A small oil tank, a steel drum 196 mm in diameter with a 2 mm wall, needs three threaded openings: filler, dipstick and drain. One design should serve all, 900 a year.

Each opening sits in a 22 mm hole in the drum's curved wall. The caps and plugs have a G3/8 thread up to 12 mm long, and seal with a ring under a collar up to 24 mm in diameter, so they need a flat face square to the thread. The tank is not under pressure, but it must stay oil-tight for ten years, and the drain plug comes out every year.

A 2 mm wall cannot hold a G3/8 thread, so each opening gets a turned S235 ring, welded to the drum.

It stands 12 mm high and is 26 mm in diameter. That gives even the 24 mm collar a full flat face to seal on. A 21.7 mm spigot, 4 long, drops into the 22 mm hole and centres the ring for welding. It is longer than the wall is thick because the drum curves away: at the ring's edge the gap is 0.9 mm.

The thread runs through ring and spigot, 16 mm in all, which covers a 12 mm plug.

The ring comes off the lathe with only a pilot hole. It is tapped after welding, since the heat would pull a finished thread out of round.

CAD program (build123d, mm):

```python
"""Tank boss."""

from build123d import *

G38 = (16.66, 1.337)
TANK_BOSS_D = 26
TANK_BOSS_HOLE = 22
TANK_BOSS_H = 12
TANK_BOSS_SPIGOT = 4


def turned(*profile):
    """The outline (r, z), turned about z."""
    with BuildPart() as piece:
        with BuildSketch(Plane.XZ):
            Polygon(*profile, align=None)
        revolve(axis=Axis.Z)
    return piece.part


spigot = TANK_BOSS_HOLE / 2 - 0.15

result = turned((G38[0] / 2, -TANK_BOSS_SPIGOT), (spigot, -TANK_BOSS_SPIGOT), (spigot, 0), (TANK_BOSS_D / 2, 0), (TANK_BOSS_D / 2, TANK_BOSS_H), (G38[0] / 2, TANK_BOSS_H))
```
